One phase of the left feeder has to be joined to the same phase on the right, across the live compartment. Each cabinet needs one such conductor, so 1,500 a year.

Take the cabinet's middle as zero, and the rear faces of two upright copper risers as the plane to bolt to. The risers are 44.45 mm wide and stand at ±475 mm, each with a hole for M12. At zero a post insulator supports the conductor from behind, with two M8 threads 36 mm apart on the conductor's line.

Bare metal keeps 57 mm from barriers: one has its top edge 83 mm below the line, another its front edge 66 mm behind the risers. It keeps 191 mm from other phases, whose nearest risers begin at ±693 mm.

Load: 600 A continuously. A 12.5 kA fault peaks at 32.5 kA, when a parallel bar 226 mm away, mostly above, pushes with 2×10⁻⁷ × 32,500² / 0.226 = 930 N/m. The impulse level is 125 kV.

The risers' faces lie in one plane and the post meets the conductor from behind, so a straight bar is enough: no bends, only sawing and drilling. I use round-edged ETP copper bar, 44.45 × 6.35 mm, because rounded edges lower the electric field at the surface. Its 275 mm² carries 2.2 A/mm², and 2.8 A/mm² at the post's 9 mm holes.

The bar stands on edge. That laps it flat on the risers, and sets its 44 mm depth against the fault's push, which is mostly vertical. The post at the middle halves the span to 475 mm.

On edge it also fits between the barriers. Its lower edge is 83 − 22 = 61 mm above one, and its back is 66 − 6 = 60 mm from the other.

The bar is 994 mm long. Each end runs 22 mm past the centre of its 13.5 mm hole, which covers the riser's full width and leaves 195 mm to the next phase. Tin plating keeps the bolted joints from oxidising.

CAD program (CadQuery, mm):

```python
"""Middle bus bar, drawn lying flat: x counts from the cabinet's middle, and y points up once it is fitted.
z runs forward, from the face on the post at z = 0 to the face on the risers."""

import cadquery as cq

T_PLATE = 6.35
CLEAR = {6: 6.6, 8: 9, 10: 11, 12: 13.5}  # clearance holes
PITCH = 240
PHASES = tuple(235 + k * PITCH for k in range(3))
POST_BOLTS = 36
BUS_W = 44.45
BUS_T = T_PLATE
BUS_EDGE = 3
BUS_HOLE = CLEAR[12]

POST_HOLES = [(-POST_BOLTS / 2, 0), (POST_BOLTS / 2, 0)]
phase = 1

bar = (
    cq.Workplane("XY")
    .box(2 * PHASES[phase] + BUS_W, BUS_W, BUS_T, centered=(True, True, False))
    .edges("|X")
    .fillet(BUS_EDGE)
    .faces(">Z")
    .workplane(origin=(0, 0, 0))
    .pushPoints([(-PHASES[phase], 0), (PHASES[phase], 0)])
    .hole(BUS_HOLE)
    .faces(">Z")
    .workplane(origin=(0, 0, 0))
    .pushPoints(POST_HOLES)
    .hole(CLEAR[8])
)

result = bar
```
